In a terminal for 22 to 12 AWG wire, this part is lifted by a screw and squeezes the wire against the underside of a fixed bar with 1,900 N. Take that underside, on the screw's axis, as datum. The bar is 5.8 wide and 1 thick, starts 4 ahead of the axis and bends down from 4 behind it. The screw is M3.5 x 0.6; its tip stands on the bar, and its thread runs 7.3 up from there. A plastic pocket 11.0 wide, 8.4 deep and from z = -5.2 to 8.2 guides the part and stops it turning. The pocket's lower corners slope at 30 degrees and form the stop when the clamp is open, at 2.9 of room under the bar. The room under the bar must open to at least 2.5 and shut below 0.5. We need 120,000 a year.

A closed loop carries the squeeze without loading the plastic. I fold it from 2 mm DC01 strip, 8 long and 10.6 wide, in a progressive die. The two ends lap under the screw and are tapped together, so 4 mm of metal gives about 1.15 diameters of thread without a nut or a weld.

The walls are no thicker than the floor and about 7.1 high, so they hold its ends only in part, with 1,900 x 8.6² / (8 x (8.6 + 7.1)), or 1,119 N mm, at each corner. The floor's middle sees the rest, 1,900 x 8.6 / 4 - 1,119, or 2,966 N mm, over 8 x 2²/6: about 556 MPa. That is more than soft strip bears, so the part is case-hardened 0.2 deep, then zinc plated and baked at once, as hydrogen from the plating can crack a hard case. The case alone would carry the floor at 2,966 / (8 x 0.2 x 1.8), or 1,030 MPa.

Inside it is 6.6 wide, 0.4 clear of the bar on each side. The height of 4.1 holds the bar, 2.9 of opening and 0.2 that the upper inner bend uses up: it touches the bar's edge just as the slopes catch the part. The height must become 4.2 before the die is made, which leaves 0.1 there and still clears the pocket's roof. When shut, the inner bends meet the bar's edges with 0.2 left under it. The outer bends, 3 in radius, land on the pocket's slopes.

The part in build123d (millimetres):

```python
"""Cage. A folded loop whose two ends lap under the screw; its floor's top is z = 0."""

from build123d import *

CAGE_W, CAGE_L, CAGE_T, CAGE_BEND = 10.6, 8, 2, 1
CAGE_ROOM, CAGE_LAP, LAP_GAP = 4.1, 2.55, 0.05
THREAD = 3.5


def strip(points, radius, thickness):
    """The section of a bent strip, from the corners of its middle line."""
    with BuildSketch() as section:
        with BuildLine():
            FilletPolyline(*points, radius=radius + thickness / 2)
        trace(line_width=thickness)
    return section.sketch


x, floor, inner = (CAGE_W - CAGE_T) / 2, -CAGE_T / 2, CAGE_ROOM + CAGE_T / 2
outer = inner + CAGE_T + LAP_GAP
with BuildPart() as cage:
    with BuildSketch(Plane.XZ):
        add(strip([(CAGE_LAP, inner), (-x, inner), (-x, floor), (x, floor), (x, outer), (-x, outer)], CAGE_BEND, CAGE_T))
    extrude(amount=CAGE_L / 2, both=True)
    with Locations((0, 0, outer)):
        Hole(THREAD / 2, 2 * CAGE_T)

result = cage.part
```
